- Runs fore and aft along one edge of an instrument box with outside dimensions 320 x 90 x 195 mm. 40 a year.
- It fits between two cross members, each 15 mm deep, at the ends of the 320 mm.
- Corner plates hold each end by M3 screws in the outer side, 7.5 and 22.5 mm from the rail's end.
- One or two 3 mm panes meet it at right angles, and must be held along their whole edge.
- More M3 screws come 15 mm from each end underneath and 65 mm from each end on the outer side; others will follow wherever a sensor is added.
- The nuts are 5.5 mm wide and 2.3 mm thick.
- Load: up to 150 N down, 20 mm from one end.
- Outdoors, sun and dust.

Panes along the whole edge and screws at places not yet known both ask for a continuous slot. A 15 mm square profile in 6063-T6 with a slot in each side serves both, so the rail is only sawn to 320 - 2 x 15 = 290 mm. There is nothing to drill.

The slot's mouth is 3.2 mm wide and takes a 3 mm pane 5 mm deep. Part of the way down it widens to 5.7 mm over a height of 2.5 mm, where an M3 nut slides but cannot turn. The nut is too wide for the mouth and gets in only at the rail's ends, which the cross members close. So a few spare nuts for later sensors must be slid into the slots without panes before the cross members go on; otherwise one has to come off again.

Strength is no issue. The load acts near the end: 150 x 20 x 270 / 290 = 2.8 N m. Even a quarter of a solid square's 562 mm³ would keep that to 20 MPa. The profile's 2.5 mm core hole stays plain here.

The part in CadQuery (millimetres):

```python
"""Long rail. It lies along z, with its middle at the origin."""

import cadquery as cq

PROFILE, SLOT_W, SLOT_FLOOR, NUT_SLOT_W, NUT_SLOT, CORE_D = 15, 3.2, 2.5, 5.7, (3.9, 6.4), 2.5
BOX_FRONT = -170
BOX_REAR = 150
BOX_L = BOX_REAR - BOX_FRONT
RAIL_L = BOX_L - 2 * PROFILE


def profile_outline():
    """The profile's section, counter-clockwise, without its core hole."""
    half, mouth, nut = PROFILE / 2, SLOT_W / 2, NUT_SLOT_W / 2
    jaw = [(half, half - 0.5), (half, mouth + 0.3), (half - 0.3, mouth), (NUT_SLOT[1], mouth), (NUT_SLOT[1], nut), (NUT_SLOT[0], nut), (NUT_SLOT[0], mouth), (SLOT_FLOOR, mouth)]
    side = [(x, -y) for x, y in jaw] + jaw[::-1]
    return [(x * c - y * s, x * s + y * c) for c, s in ((1, 0), (0, 1), (-1, 0), (0, -1)) for x, y in side]


result = (
    cq.Workplane("XY")
    .circle(CORE_D / 2)
    .polyline(profile_outline())
    .close()
    .extrude(RAIL_L / 2, both=True)
)
```
